- This piece keeps hand snips shut in a pouch.
- It swings on a 5.85 mm pin in the upper handle, the datum: x rearward, y up.
- Shut, a 5.85 mm catch pin in the lower handle lies at (0, -23). It rises to that place as the handles close.
- A moulded thumb piece must be fixed to the upper end, within 16 mm of the pin. Moving it 18° rearward has to free the catch pin fully.
- The handles leave 13.7 mm between their walls. The thumb piece has a hub round the pin, 13.3 mm long, which keeps this piece midway between them.
- The opening spring pulls the catch pin downward with 13 N, and this must not work the lock loose.
- If the handles are squeezed with the lock already set, the catch pin must push it aside unharmed.
- Yearly need: 200,000.

The pull must not turn the hook, so the mouth is an arc centred on the hook's own pin. The catch pin's force then runs straight through that pin.

The mouth is 7.35 mm wide. It leaves the catch pin 0.3 mm below and 1.2 mm above, so the hook swings in freely while the handles are squeezed. The beak reaches 3.6 mm past the pin's centre. The 18° swing moves it forward about 8 mm, clear of the pin.

Under the beak a slope faces the rising catch pin, which pushes a set hook aside.

The upper end is a dovetail, 3.4 mm wide at the root and flaring toward its top at 14.5 mm, so a thumb piece moulded round it can't pull off.

All this is one flat outline, so I stamp it from 3 mm C45 strip, harden it against wear in the mouth and blacken it. Corners are rounded for the die.

The model, in OpenSCAD:

```openscad
// Lock hook. The mouth is an arc about the pin; its lower lip, the beak, holds the catch pin.

$fn = 96;

LOCK_PIN = [69.5, 11.5];
PIN_HOLE = 6;
PIN_PLAY = 0.15;
HOOK_T = 3;
HOOK_REACH = 2 * LOCK_PIN[1];
// a dovetail, which keys the thumb slide
TAIL_W = 3.4;
TAIL_FLARE = 0.7;
TAIL_TOP = 14.5;
HOOK_BACK = 7;
HOOK_R = 1.5;
LIP_R = 0.9;
HOOK_FRONT = [[-6.2, 4.5, 4], [-6.5, -6, 4], [-15, -11.5, 1.7], [-8.6, -17, 4], [-6.1, -29, 5]];
BEAK_X = 3.6;
// the catch pin's room below and above it, and in degrees ahead of it
BEAK_PLAY = 0.3;
MOUTH_PLAY = 1.2;
MOUTH_SPARE = 1;
// the rising catch pin pushes a set hook aside
LEAD_IN = [[-7.4, -33, LIP_R], [-1, -30.8, 8], [BEAK_X, -28, LIP_R]];

function unit(v) = v / norm(v);

// A point about the pin.
function polar(radius, degrees) = radius * [cos(degrees), sin(degrees)];

// The arc that rounds corner c between its neighbours a and b.
function rounded(a, c, b) =
    let (
        p = [c[0], c[1]],
        u = unit([a[0], a[1]] - p),
        v = unit([b[0], b[1]] - p),
        half = acos(u * v) / 2,
        centre = p + unit(u + v) * c[2] / sin(half),
        spoke = p + u * c[2] / tan(half) - centre,
        start = atan2(spoke[1], spoke[0]),
        sweep = sign(cross(v, u)) * (180 - 2 * half),
        steps = ceil($fn * abs(sweep) / 360)
    )
    [for (i = [0 : steps]) centre + polar(c[2], start + sweep * i / steps)];

// An outline through corners, rounded where they have a radius.
module shape(corners) {
    n = len(corners);
    polygon([
        for (i = [0 : n - 1])
            let (c = corners[i])
            each len(c) < 3 ? [c] : rounded(corners[(i + n - 1) % n], c, corners[(i + 1) % n])
    ]);
}

// The corners of the hook's tail, from its rear root round to its front root.
function hook_tail() =
    let (half = [
        [TAIL_W / 2, HOOK_FRONT[0][1] + HOOK_R, HOOK_R],
        [TAIL_W / 2 + TAIL_FLARE, TAIL_TOP, 1]
    ])
    concat(half, [for (i = [1 : -1 : 0]) [-half[i][0], half[i][1], half[i][2]]]);

// The mouth's cutter: an arc about the pin, round at its blind end.
module hook_mouth() {
    middle = HOOK_REACH + (BEAK_PLAY - MOUTH_PLAY) / 2;
    half = (PIN_HOLE - PIN_PLAY + BEAK_PLAY + MOUTH_PLAY) / 2;
    inner = middle - half;
    outer = middle + half;
    start = -90 - MOUTH_SPARE;
    sweep = 30;

    polygon(concat(
        [for (i = [0 : sweep]) polar(inner, start + i)],
        [for (i = [sweep : -1 : 0]) polar(outer, start + i)]
    ));
    rotate(start) translate([middle, 0]) circle(half);
}

module hook() {
    linear_extrude(HOOK_T, center = true)
        difference() {
            // rounds the two lips of the mouth
            offset(r = LIP_R) offset(delta = -LIP_R)
                difference() {
                    shape(concat(
                        hook_tail(),
                        HOOK_FRONT,
                        LEAD_IN,
                        [
                            [BEAK_X, -HOOK_REACH],
                            [HOOK_BACK, -HOOK_REACH],
                            [HOOK_BACK, HOOK_FRONT[0][1], 4]
                        ]
                    ));
                    hook_mouth();
                }
            circle(d = PIN_HOLE);
        }
}

hook();
```
